A ring-shaped current transformer sits on a horizontal resin neck, 25 mm across, through which a 12 kV conductor leaves a breaker. Something must fill the space between the transformer's front and the conductor's clamp, and keep the transformer from creeping forward.

Distances run outward from the pole's axis. The transformer's front has a recess lined with soft silicone. The lining offers a round seat, 45 mm across and 1.5 deep with a corner radius of 1.4, whose floor lies at 163 mm. The clamp's face is at 181 mm. Against it goes a thin bowed spring washer, 25.5 x 30 mm, which takes up 1.5 mm and must touch metal on both sides, so that the part is at the clamp's voltage. The earthed winding lies close behind the recess, so sharp edges are forbidden.

It stands outdoors in salt air, carries only the washer's light force, and must slip off by hand when the transformer is changed. Quantity: 3,000 a year.

The part has to conduct, resist weather and have smooth edges, but carries almost nothing. Free-cutting brass, turned and bored from bar, does all of that without plating.

Its length follows from the gap: 181 - 163 - 1.5 = 16.5 mm. The bore is 25.4 mm, which leaves 0.2 mm all round on the neck, so it slips on and off by hand.

The flange fills the 45 mm seat and is 3 mm thick. Both its rims have the seat's radius of 1.4 mm. That lets it bed into the silicone without an air gap at the corner, and keeps the field at the live edge low toward the winding.

From the flange a sleeve 30 mm across runs to the clamp, as wide as the bowed washer, which so has metal behind its whole width. A 2 mm radius joins the two.

Plainly turned, three more rims would be sharp, which the brief forbids: both ends of the bore, and the sleeve's outside at the clamp. Each has a radius of 0.3 mm; that still leaves the washer a flat 1.7 mm wide.

CAD program (build123d, mm):

```python
"""CT collar. The flange's face lies on z = 0, on the seat's floor 163 mm from the pole's axis; z runs outward to the clamp."""

from math import dist
from build123d import *

SLEEVE_D = 25
SLEEVE_END = 181
CT_Y = -133
CT_W = 68
CT_RECESS = (48, 5)
CT_BED = 1
CT_FLANGE = (45, 3, 1.4)
COLLAR_GAP = 1.5
COLLAR_RIM = 0.3  # radius at both ends of the bore and on the sleeve's rim at the clamp
CT_FLOOR = CT_W / 2 - CT_RECESS[1]


def outline(*points):
    """A closed outline through (u, v) or (u, v, corner radius)."""
    with BuildSketch() as sketch:
        Polygon(*[p[:2] for p in points], align=None)
        for r in sorted({p[2] for p in points if len(p) > 2}):
            fillet([v for v in sketch.vertices() if any(p[2:] == (r,) and dist(p[:2], (v.X, v.Y)) < 0.001 for p in points)], r)
    return sketch.sketch


def spin(*points, mode=Mode.ADD):
    """Revolves an outline of (r, z) about z."""
    revolve(Plane.XZ * outline(*points), Axis.Z, mode=mode)


(d, t, edge), length = CT_FLANGE, SLEEVE_END + CT_Y - CT_FLOOR - CT_BED - COLLAR_GAP
with BuildPart() as part:
    spin((SLEEVE_D / 2 + 0.2, 0, COLLAR_RIM), (d / 2, 0, edge), (d / 2, t, edge), (15, t, 2), (15, length, COLLAR_RIM), (SLEEVE_D / 2 + 0.2, length, COLLAR_RIM))

result = part.part
```
